Fix a rolling sleeve to the end of a lamp's arm so that it turns without wobble, and let a 6.4 mm sleeved cord through the middle. Counting from the arm collar's face: behind it are a 10.1 mm hole through 2 mm of collar and an M10 x 1 thread, 15 mm deep; in front, the sleeve's lip is bored 11 mm and 6 mm long and needs about 0.1 mm of end play, and beyond it the sleeve is bored 13.5 mm for another 29 mm, the only way in for a tool. A spring, 13 mm outside and 8.2 mm inside, then presses on this part with 300 N, and its friction and the lip's must hold the head's 0.3 N m, dry, for the life of the lamp; 4,000 a year.

This is a hollow shoulder screw. I make it of brass, which runs dry against a steel sleeve without seizing and turns easily.

The shank is 10.95 mm across and 6.1 mm long. Its shoulder seats on the collar, so the part can be tightened home and the lip still has 0.1 mm of play. The head, 13.2 x 2 mm, overlaps the lip by 1.1 mm all round. Lip and spring rub on its two faces, at mean radii of 6.05 and 5.3 mm. With friction of 0.2 they hold 300 x 0.2 x 11.35 mm = 0.7 N m.

The 7 mm bore passes the cord. An 8 mm hexagon socket, 5 mm deep, is broached in the head, so a long key can reach it down the sleeve. Spring and lip press on opposite faces of the head, so their 300 N never reach the thread. Tightening does: 2 N m pull it with about 2 / (0.2 x 0.01 m) = 1,000 N. At the thread about 22 mm² of brass remain, so that is 45 MPa, which brass bears easily. Rolling the lamp's head one way also tries to unscrew the part, with up to 0.7 N m, so its thread is set with thread locker.

The part in OpenSCAD (millimetres):

```openscad
/*
Swivel spigot. A hollow shoulder screw: tightened on the collar by a hexagon key, it leaves the sleeve its end play.

z = 0 is the underside of the screw's head, and z runs toward the arm; the collar's face is at z = 6.1.
*/

$fn = 96;

CORD_EDGE = 0.5;  // chamfer where the cord enters a bore
LEAD = 0.7;  // chamfer at the start of a thread
RUN_PLAY = 0.05;  // of a turned journal in a reamed hole
LAMP_THREAD = 10;  // M10 x 1, the lamp thread of IEC 60238
CORD_WAY = 7;
SLEEVE_PLAY = 0.1;
LIP_BORE = 11;
LIP_L = 6;
SPIGOT_L = 19;
HEAD_D = 13.2;
HEAD_T = 2;
// for a hexagon key
DRIVE_AF = 8;
DRIVE_L = 5;
DRIVE_PILOT = 8.2;
SHANK_D = LIP_BORE - RUN_PLAY;
SHANK_L = LIP_L + SLEEVE_PLAY;

eps = 0.01;  // overlap of a cutter with the face it opens

// A hexagonal prism along z, its corners on x.
module hexagon(af, z0, z1) {
    translate([0, 0, z0])
        cylinder(d = af / cos(30), h = z1 - z0, $fn = 6);
}

// A half section, revolved, from [diameter, z] corners.
module section(points) {
    rotate_extrude()
        polygon([for (p = points) [p[0] / 2, p[1]]]);
}

module spigot() {
    section([
        [CORD_WAY, -HEAD_T],
        [HEAD_D, -HEAD_T],
        [HEAD_D, 0],
        [SHANK_D, 0],
        [SHANK_D, SHANK_L],
        [LAMP_THREAD, SHANK_L],
        [LAMP_THREAD, SPIGOT_L - LEAD],
        [LAMP_THREAD - 2 * LEAD, SPIGOT_L],
        [CORD_WAY + 2 * CORD_EDGE, SPIGOT_L],
        [CORD_WAY, SPIGOT_L - CORD_EDGE]
    ]);
}

module pilot() {
    section([
        [0, -HEAD_T - eps],
        [DRIVE_PILOT, -HEAD_T - eps],
        [DRIVE_PILOT, DRIVE_L],
        [0, DRIVE_L + 0.18 * DRIVE_PILOT]  // a drill's point
    ]);
}

difference() {
    spigot();
    pilot();
    hexagon(DRIVE_AF, -HEAD_T - eps, DRIVE_L - HEAD_T);
}
```
